Adjustable stops limit how far a drilling machine's slides travel. Each is an M6 bolt or stud in a slot, tightened by a plastic knob. A steel finger would break the knob, so a part between the knob and the slotted wall must take the blow.

- Datum: the wall's outer face. The slots are 6.5 and 6.6 mm wide.
- The finger is 8 mm thick and passes from 2 to 10 mm off the face. It must not touch the knob.
- The knob's foot may stand at most 12 mm off the face, or its stud no longer fills the nut.
- In one of the slots, a bolt's 6 mm square neck stands 1 mm out of the wall.
- Blows reach 390 N, along the slot.
- The same part serves all three stops: 900 a year.

The part is a plain thick ring, so it works at any angle and cannot be fitted sideways. It is 11 mm long: the finger strikes it over its full 8 mm and still passes 1 mm under the knob.

The bore is 6.4 mm for the M6 thread. A recess of 9 mm diameter, 2 mm deep, clears the square neck, which measures 8.5 mm across its corners. Without it, the ring would sit on the neck and not clamp the wall. The outside is 18 mm, which leaves a broad rim on both sides of the slot.

With friction of 0.15 on the two clamped faces, holding 390 N takes 390 / 0.3 = 1,300 N from the knob. That is about what a hand gives, so the stop may slip under the hardest blow.

It is turned from free-cutting steel bar in one chucking, tumbled to remove burrs, and blackened.

CAD program (CadQuery, mm):

```python
"""Stop collar. Takes the finger's blows under a stop's knob; its recess clears a carriage bolt's neck"""

import cadquery as cq

COLLAR_D, COLLAR_L = 18, 11

result = (
    cq.Workplane("XY")
    .circle(COLLAR_D / 2)
    .extrude(COLLAR_L)
    .faces("<Z")
    .workplane()
    .cboreHole(2 * 3.2, 2 * 4.5, 2)
)
```
